- The piece on which a drone stands: one at each end of its two skids.
- The skid is a level tube of aluminium 7075, 10 mm outside and 7 mm inside, with its axis 16.5 mm above the ground. An M4 thread, 10 mm long, sits in its end.
- Only these four pieces may touch the ground. The tees that join the skids to the legs reach down to 7.5 mm above it. Between tee and foot, 123 mm of the skid is free.
- Each takes 123 N in a hard landing, and is dragged over stones and concrete.
- Mud, spray and sun. It should be easy to see in grass.
- It wears out, so the user changes it with one common key.
- 200 a year.

This is a wearing part, so it is a plain block that costs little to replace: 22 mm wide, 30 mm long and 33 mm high, printed in white ASA that shows up in grass.

A 10.2 mm bore takes the last 22 mm of the skid, so the landing load goes into the tube and not into the screw. A 4 mm web closes the bore, and one M4 × 14 screw through it fills the 10 mm thread. Its head lies in a 4 mm deep recess, away from stones.

The bore is in the middle of the height. That leaves 11.4 mm of material below the tube. Of this, 7.5 mm may wear away before the skid's tees touch the ground under a drone at rest. But the 123 N of a hard landing bend the free 123 mm of skid by 3 mm, and the legs give a little too. So the foot is turned over when one side has worn 3 mm, which leaves 1.5 mm for the legs. The edges along the skid are rounded 2.5 mm. It is printed standing on end, which keeps the bore upright and round.

The model, in build123d:

```python
"""Foot. Its bore ends at y = 0; the screw comes from +y. The skid's axis is at z = 0, 16.5 above the ground."""

from build123d import *

CLEAR_M4 = 4.5
BOND = 0.1  # play on each side of the skid; the foot is not glued
SKID_D = 10
SKID_Z = 16.5
FOOT = (22, 30, 33)
UP = (Align.CENTER, Align.CENTER, Align.MIN)


def facing(point, way):
    """A place whose z axis points that way."""
    return Location(Plane(point, z_dir=way))


def bore(point, way, d, depth):
    """A flat-bottomed hole from a point along a direction."""
    with Locations(facing(point, way)):
        Cylinder(d / 2, depth, align=UP, mode=Mode.SUBTRACT)


def slab(x, y, z, mode=Mode.ADD):
    """A box between two values of each coordinate."""
    with Locations((sum(x) / 2, sum(y) / 2, sum(z) / 2)):
        Box(abs(x[1] - x[0]), abs(y[1] - y[0]), abs(z[1] - z[0]), mode=mode)


def lead_in(point, way, d, size=0.4):
    """The chamfer at a hole's mouth."""
    with Locations(facing(point, way)):
        Cone(d / 2 + size, d / 2, size, align=UP, mode=Mode.SUBTRACT)


FOOT_WEB, FOOT_RECESS = 4, 4

front = FOOT_WEB + FOOT_RECESS
with BuildPart() as foot:
    slab((-FOOT[0] / 2, FOOT[0] / 2), (front - FOOT[1], front), (-SKID_Z, FOOT[2] - SKID_Z))
    fillet(foot.edges().filter_by(Axis.Y), 2.5)
    bore((0, 0, 0), (0, -1, 0), SKID_D + 2 * BOND, FOOT[1])
    lead_in((0, front - FOOT[1], 0), (0, 1, 0), SKID_D + 2 * BOND, 0.6)
    bore((0, 0, 0), (0, 1, 0), CLEAR_M4, front)
    bore((0, FOOT_WEB, 0), (0, 1, 0), 7.6, FOOT_RECESS)

result = foot.part
```
